Needed: a cover for the electronics end of a robot joint, 4,500 a year. Heights are from the housing's end face, outward positive.

- The housing is Ø90, with a recess of Ø87, 3 deep.
- A foam gasket, 2 thick, lies on the recess floor and must be squeezed to about 1.3 all round.
- A separate ring holds the cover down. Its flat underside lies at height 0, its opening is Ø71, and its inner edge rises to 4.2, where the cover should end flush.
- Four lugs of the ring, 5.2 wide, go down to the recess floor, centred on an 82 circle at 45°.
- Plugs on the board below stand up to height 1.2, within 29 of the axis.
- The cover is knocked and leaned on by hand, and must keep out dust and splashes.

A shallow cover in these numbers suits injection moulding, and PC-ABS stands knocks.

The flange that the ring holds is 1.7 mm thick. In a 3 mm recess that leaves 1.3 mm for the gasket, which squeezes the 2 mm foam by 35%. The flange is Ø86.6, with 0.2 mm of play all round, and four open notches 5.6 mm wide let the lugs pass.

The middle rises through the ring as a Ø70.8 crown with a 2 mm top, which ends flush with the ring at 4.2 mm. A flat top would have its underside at 2.2 mm, 1 mm above the tallest plug. That is too little when someone leans on it: 100 N in the middle bends a flat 2 mm disc of PC-ABS, 68 mm across, by about 1.3 mm if its edge is held stiffly and by up to 3.2 mm if the edge can tilt, so it could press on the plugs. The top is therefore domed, and stands 3 mm higher in the middle, at 7.2 mm. That leaves 4 mm above the plugs there, more than even the flat disc would bend, and 1.8 mm above those that stand 29 mm from the axis. A short skirt joins crown and flange, with a little taper on its sides for release.

One flat, 0.6 mm deep, is cut in the flange's rim for the gate. The gate's stub is hidden under the ring there, in a gap of 0.8 mm to the housing, so it cannot jam the cover.

CAD program (FreeCAD, mm):

```python
"""Large cap."""

import math
import FreeCAD as App
import Part
from FreeCAD import Vector

EDGE = 0.3
RING_WIDTH = 9.5
RING_HEIGHT = 4.2
CAP_SCREW_INSET = 4
CAP_SCREW_ANGLE = 45
CAP_RIM = 1.5
CAP_FLANGE = 1.7
CAP_WALL = 2
CAP_DOME = 3                                             # rise of the top, which keeps it off the plugs when it is leaned on
CAP_SKIRT = 1.4
CAP_PLAY = 0.2
LUG_WIDTH = 5.2
GATE_FLAT = 0.6                                          # on the cap's rim, under the ring: keeps the gate's vestige off the housing

r = 45                                                   # housing
cap_screw_r = r - CAP_SCREW_INSET
cap_flat = r - CAP_RIM - CAP_PLAY - GATE_FLAT


def dome(radius, height):
    """Half the section of a shallow dome that stands on this height"""
    ball = (radius ** 2 + CAP_DOME ** 2) / (2 * CAP_DOME)
    half = math.asin(radius / ball) / 2
    top = height + CAP_DOME
    middle = Vector(ball * math.sin(half), 0, top - ball * (1 - math.cos(half)))
    return Part.Arc(Vector(0, 0, top), middle, Vector(radius, 0, height)).toShape()


def cap_profile():
    crown, rim = r - RING_WIDTH - CAP_PLAY / 2, r - CAP_RIM - CAP_PLAY
    foot, corner = Vector(crown, 0, 0), Vector(crown - 0.1, 0, RING_HEIGHT)
    skirt = crown - CAP_SKIRT - 0.2
    sides = Part.makePolygon([
        Vector(skirt, 0, RING_HEIGHT - CAP_WALL),
        Vector(crown - CAP_SKIRT, 0, -CAP_FLANGE),
        Vector(rim, 0, -CAP_FLANGE),
        Vector(rim, 0, 0),
        foot,
        corner + (foot - corner).normalize() * EDGE,
        corner - Vector(EDGE, 0, 0),
    ])
    # The top is domed outside and inside, from the crown's edge and from the skirt
    outside = dome(crown - 0.1 - EDGE, RING_HEIGHT)
    inside = dome(skirt, RING_HEIGHT - CAP_WALL)
    axis = Part.makeLine(Vector(0, 0, RING_HEIGHT + CAP_DOME), Vector(0, 0, RING_HEIGHT - CAP_WALL + CAP_DOME))
    return Part.Face(Part.Wire([inside] + sides.Edges + [outside, axis]))


def screw_notches(width=LUG_WIDTH + 2 * CAP_PLAY):
    """Open notches for the ring's four lugs"""
    end = cap_screw_r + 2 * CAP_SCREW_INSET
    low, high = Vector(cap_screw_r, -width / 2, -CAP_FLANGE), Vector(cap_screw_r, width / 2, -CAP_FLANGE)
    arc = Part.Arc(high, Vector(cap_screw_r - width / 2, 0, -CAP_FLANGE), low).toShape()
    sides = Part.makePolygon([low, Vector(end, -width / 2, -CAP_FLANGE), Vector(end, width / 2, -CAP_FLANGE), high])
    notch = Part.Face(Part.Wire([arc] + sides.Edges)).extrude(Vector(0, 0, CAP_FLANGE))
    return [notch.rotated(Vector(0, 0, 0), Vector(0, 0, 1), CAP_SCREW_ANGLE + 90 * i) for i in range(4)]


part = cap_profile().revolve(Vector(0, 0, 0), Vector(0, 0, 1), 360)
for notch in screw_notches():
    part = part.cut(notch)
part = part.cut(Part.makeBox(r, 2 * r, 2 * r, Vector(cap_flat, -r, -r)))

result = part
Part.show(result)
```
